A quadcopter's 3 mm ABS deck is too springy alone, and this piece stiffens it from below.

Datum: the deck's underside, midway between the motors, nose to -y.

- The deck has a body 36 mm wide from y = -70 to 53, and arms 23 mm wide running out at 20° to the x axis to motors at (±71.5, ±54.5). An arm leaves the body 57 mm from its motor axis.
- With 3.5 N of thrust at a motor, the arm tip may rise no more than 1 mm.
- Motor screws and washers reach 8.2 mm inward from each axis and 2.3 mm down; a driver must reach them.
- M3 screws pass at x = ±14; y = -66, -19 and 48.5. Their nylon heads, 2.4 mm high, are the craft's feet.
- Steel screw heads, 4 mm across and 1.6 mm high, sit under the deck at x = ±7; y = -12 and 24. They must not touch the floor.
- 100 a year.

Stiffness grows with the cube of thickness, so a thin second layer does much. The deck alone would let a tip rise 2.1 mm. With 2 mm more, cemented on so that both layers bend as one, it rises about 0.5 mm.

I print it in ABS like the deck, because acetone then welds the two together. It lies flat on the bed and needs no support.

The outline follows the body and the arms, where the bending is greatest, and stops 14 mm before each motor axis. That leaves 5.8 mm between its edge and the washers for the driver, and saves mass at the tips.

Four 4.6 mm holes take the steel screw heads. At 1.6 mm high they stay 0.4 mm inside the plate. The six post screws pass through 3.4 mm holes, and their heads bear on this plate. The lower edges have a 0.3 mm chamfer.

CAD program (CadQuery, mm):

```python
"""Lower plate. z = 0 is its own underside, 2 mm below the deck's; x and y are as in the brief."""

import cadquery as cq

SIDES = (-1, 1)
MOTOR_X, MOTOR_Y = 71.5, 54.5
ARM_W, ARM_SWEEP, ARM_L = 23, 20, 66
BODY_W, NOSE_Y, TAIL_Y, BODY_R = 36, -70, 53, 4
LOWER_T = 2
BED_CHAMFER = 0.3
LOWER_SHORT = 14  # the lower plate ends this far before each motor axis
POST_X = 14
POST_YS = (-66, -19, 48.5)
POSTS = [(side * POST_X, y) for y in POST_YS for side in SIDES]
M3_CLEAR = 3.4
STACK_Y = 6
STACK_PITCH = (14, 36)
HEAD_RECESS = 4.6
FLIGHT_HOLES = [(sx * STACK_PITCH[0] / 2, sy * STACK_PITCH[1] / 2) for sy in SIDES for sx in SIDES]
STACK = [(x, STACK_Y + y) for x, y in FLIGHT_HOLES]
ROTORS = [(-1, 1, -1, 66, 55), (-1, -1, 1, -5, 25), (1, 1, 1, -4, 0), (1, -1, -1, -60, 75)]


def arm(side, end):
    """A motor's axis on the deck, with x pointing outward along its arm."""
    return cq.Location(
        (side * MOTOR_X, end * MOTOR_Y, 0), (0, 0, 90 - side * 90 + side * end * ARM_SWEEP)
    )


ARMS = [arm(side, end) for side, end, *_ in ROTORS]


def body():
    return (
        cq.Workplane("XY")
        .center(0, (NOSE_Y + TAIL_Y) / 2)
        .rect(BODY_W, TAIL_Y - NOSE_Y)
        .extrude(LOWER_T)
        .edges("|Z")
        .fillet(BODY_R)
    )


plate = body()
for loc in ARMS:
    plate = plate.union(
        cq.Workplane(cq.Plane(loc))
        .center(-(ARM_L + LOWER_SHORT) / 2, 0)
        .rect(ARM_L - LOWER_SHORT, ARM_W)
        .extrude(LOWER_T)
    )
plate = plate.faces("<Z").edges().chamfer(BED_CHAMFER)

posts = cq.Workplane("XY").pushPoints(POSTS).circle(M3_CLEAR / 2).extrude(LOWER_T)
# keeps the steel screw heads off the ground
heads = cq.Workplane("XY").pushPoints(STACK).circle(HEAD_RECESS / 2).extrude(LOWER_T)

result = plate.cut(posts).cut(heads)
```
